A low driverless vehicle keeps its control units in a bay at its front end. This part is the floor of that bay.

- Datum: vehicle centre line (x = 0) and inner face of the end sill (y = 0). Positive y points toward the vehicle's middle.
- It lies on the sill, which is 50.8 mm wide, and on a cross bearer from y = 235.4 to 286.2. Both tops are level.
- Two posts stand on the sill, with inner faces at x = ±384.6. Two upright sheets stand on the bearer from y = 278.1, one on each side, from x = ±137 outward.
- A 272 mm wide cable tray ends on top of it, from y = 265.8 on.
- M5 screws from above at y = 130.8: x = -358 and 22 for a rail, 204 and 364 for a computer.
- M3 standoffs, screwed in from above, for a circuit board: x = 45, 115 and 185, at y = 90.8 and 170.8.
- Equipment weighs about 4 kg. There is no access from below.
- 20 a year.

With no access from below, nuts are out, so the floor itself has to hold the threads. I use 6.35 mm S235 plate: an M5 thread gets nearly eight turns and an M3 over ten. For 4 kg of equipment on a 235 mm span, the threads rather than the load set the thickness.

The outline is laser-cut to 750 x 300 mm with 10 mm corner radii. That leaves 9.6 mm to each post. The plate laps 22 mm onto the sill and 42 mm onto the bearer, which gives edges to weld along, and it stops just short of the upright sheets. The outermost M5 hole is 11 mm from the edge. All ten holes are tapped. The plate is painted after welding, with the threads masked.

The part in OpenSCAD (millimetres):

```openscad
// Front floor.
//
// The origin is the middle of the plate's underside, at y = 127.8 from the end sill's inner face; +y points toward the vehicle's middle.
// DIN_AT, COMPUTER_AT and BOARD_AT are places from the vehicle's middle; END_FLOOR_Y brings them onto the plate.

$fn = 96;

PLATE = 6.35;
END_FLOOR = [750, 300];
END_FLOOR_Y = 1118;
DIN_AT = [-168, -1115];
DIN_SPAN = 380;
COMPUTER_AT = [284, -1115];
COMPUTER_SPAN = 160;
BOARD_AT = [115, -1115];
BOARD_HOLES = [for (x = [-70, 0, 70], y = [-40, 40]) [x, y]];

function pair(span, at = [0, 0]) = [at - [span / 2, 0], at + [span / 2, 0]];

// Round holes, to cut from a 2D profile.
module holes(d, points) {
    for (p = points)
        translate(p) circle(d = d);
}

module rounded_rectangle(size, r) {
    offset(r = r) square(size - 2 * [r, r], center = true);
}

linear_extrude(height = PLATE)
    difference() {
        rounded_rectangle(END_FLOOR, 10);
        translate([0, END_FLOOR_Y]) {
            holes(5, concat(pair(DIN_SPAN, DIN_AT), pair(COMPUTER_SPAN, COMPUTER_AT)));
            holes(3, [for (p = BOARD_HOLES) BOARD_AT + p]);
        }
    }
```
